We need the platform between a drone's spray tank, hung below, and its electronics box above. All positions are from its centre, in mm.

It rests on four printed brackets at y = ±95, each with M3 threads at x = 56 and 100 on its own side. The outer screws also hold the box, whose floor stands 3 mm above the platform. The tank is 176 wide. Two webbing straps, 25 wide and 1.5 thick, pass under it and over the platform at y = ±65; a 3 g landing pulls 150 N on them in all.

Three wire looms rise on each side at x = ±88, y = −24, 0 and 24, through 20 mm holes in the box. The pump's leads need a 14 mm hole at (−100, −43) for a grommet made for 2 mm panels. A hose tee hangs from one M3 screw at (25, 43). A hose elbow on the tank's top, 15 wide, lies along x = 0 from y = −7 to 23.5 and rises 1.5 mm above the platform's underside. One per aircraft, 20 a year.

The grommet wants a 2 mm panel, and every feature is a hole, so this is a flat laser-cut sheet, 230 × 212 mm, in 7075-T6. It needs no bends and no tooling.

Slots of 5 × 28 mm at x = ±90.5 let the straps drop straight down the tank's sides. Each slot takes 37.5 N about 20 mm from the edge of a bracket, or 750 N·mm. The side strip bends between its two brackets and is narrowest beside the loom opening, where 26 mm of width remains: 750 / 17.3 mm³ = 43 MPa, which is low.

That leaves metal to remove, so three windows 146 mm long open the middle. The middle one, 38 mm wide, is needed in any case: the tank's elbow stands in it, with 11.5 mm free on each side. The webs between them are 12 mm wide, and one carries the hose tee's screw. Each side's three looms share one opening, 21 × 69 mm, so that their plugs pass easily.

The part in CadQuery (millimetres):

```python
"""Deck."""

import cadquery as cq

M3_CLEAR = 3.4
SADDLE_Y = 95
SHEET_T = 2
DECK_L = 230
DECK_W = 212
DECK_SCREW_X, BOX_SCREW_X = 56, 100
TANK_W = 176
STRAP_T = 1.5
STRAP_W = 25
STRAP_Y = 65
CRANK_Y = 43
HOSE_TEE_X = 25
PORT_X, PORT_YS, PORT_D, PUMP_PORT, PUMP_PORT_D = 88, (-24, 0, 24), 20, (-100, -43), 14  # each hole passes the plugs of its leads


def rounded_rects(points, length, width, radius):
    return (
        cq.Workplane("XY")
        .pushPoints(points)
        .rect(length, width)
        .extrude(SHEET_T)
        .edges("|Z")
        .fillet(radius)
    )


deck = rounded_rects([(0, 0)], DECK_L, DECK_W, 4)

for x, width in ((0, 38), (-49.5, 37), (49.5, 37)):
    deck = deck.cut(rounded_rects([(x, 0)], width, 146, 10))  # lightening windows; the middle one also clears the elbow on the tank

deck = deck.cut(
    rounded_rects([(-PORT_X, 0), (PORT_X, 0)], PORT_D + 1, PORT_YS[2] - PORT_YS[0] + PORT_D + 1, 8)
)

strap_x = TANK_W / 2 + STRAP_T + 1
deck = deck.cut(
    rounded_rects([(s * strap_x, t * STRAP_Y) for s in (-1, 1) for t in (-1, 1)], 5, STRAP_W + 3, 1)
)

holes = (
    cq.Workplane("XY")
    .pushPoints([PUMP_PORT])
    .circle(PUMP_PORT_D / 2)
    .extrude(SHEET_T)
)
screw_holes = (
    cq.Workplane("XY")
    .pushPoints([(HOSE_TEE_X, CRANK_Y), *[(s * x, t * SADDLE_Y) for x in (DECK_SCREW_X, BOX_SCREW_X) for s in (-1, 1) for t in (-1, 1)]])
    .circle(M3_CLEAR / 2)
    .extrude(SHEET_T)
)
deck = deck.cut(holes).cut(screw_holes)

result = deck
```
